- This piece joins a wheel bearing's housing to the frame of a 16 t rail cart.
- Above it: the lower edge of a 25 mm frame web, 340 mm long, with a half-round notch of 14 mm radius over each bolt as room for the tap. Side ribs stand on the web's outer side, up to 47.5 mm from its middle.
- Below it: the housing's foot, 299.9 mm long and 78 mm wide, centred under the web, with two M20 bolts 122 mm either side of the middle. A 3 mm shim lies between.
- The wheel's rim turns 50 mm from the web's middle, on the inner side.
- Load: 36 kN upward, and up to 7 kN along the track.
- A wheel's two housings are 210 mm apart, and the wheel must stand square within 0.5 mrad. Welding distorts the frame by more than that.
- Needed: 320 a year.

Half a milliradian over 210 mm is 0.1 mm, which no welded-in finished part will keep. The pad is therefore sawn from S235 flat bar and welded in plain. Its seat and threads are cut afterwards, with all the pads of the frame in one setting.

The seat is 300 mm long, so the foot has 0.05 mm of play at each end. A shoulder 8 mm deep closes either end. The shim takes 3 mm of that and the 1 mm chamfer another, which leaves 4 mm bearing on the foot: 7,000 / (78 x 4) = 22 MPa.

Above the seat 27 mm of steel remains for the two M20 threads. The pad reaches 40 mm from the web's middle toward the wheel, which leaves 10 mm to the rim. On the other side it reaches 55 mm, so the side ribs stand fully on it.

The model, in build123d:

```python
"""Bearing pad. The housing's foot and its shim lie between the two shoulders. It is welded on as a plain bar; all eight are milled and tapped in one setting of the finished frame."""

from build123d import *

FOOT_L = 300
FOOT_BOLT = 122
PAD_CHAMFER = 1
SHIM_T = 3
PAD_L, PAD_IN, PAD_OUT, PAD_T, PAD_STOP = 340, 40, 55, 27, 5 + SHIM_T
CUT, SIDES, ORIGIN = Mode.SUBTRACT, (-1, 1), ((0, 0),)


def block(x0, x1, y0, y1, z0, z1, mode=Mode.ADD):
    with Locations(((x0 + x1) / 2, (y0 + y1) / 2, (z0 + z1) / 2)):
        Box(abs(x1 - x0), abs(y1 - y0), abs(z1 - z0), mode=mode)


def boss(d, z0, z1, places=ORIGIN, plane=Plane.XY, mode=Mode.ADD):
    with Locations(*[plane.location * Pos(u, v, (z0 + z1) / 2) for u, v in places]):
        Cylinder(d / 2, abs(z1 - z0), mode=mode)


def bore(d, z0, z1, places=ORIGIN, plane=Plane.XY):
    boss(d, z0, z1, places, plane, CUT)


with BuildPart() as p:
    block(-PAD_L / 2, PAD_L / 2, -PAD_IN, PAD_OUT, -PAD_STOP, PAD_T)
    block(-FOOT_L / 2, FOOT_L / 2, -PAD_IN, PAD_OUT, -PAD_STOP, 0, CUT)
    chamfer(p.edges().filter_by(Axis.Y).group_by(Axis.Z)[0].sort_by(Axis.X)[1:3], PAD_CHAMFER)
    bore(20, 0, PAD_T, [(side * FOOT_BOLT, 0) for side in SIDES])

result = p.part
```
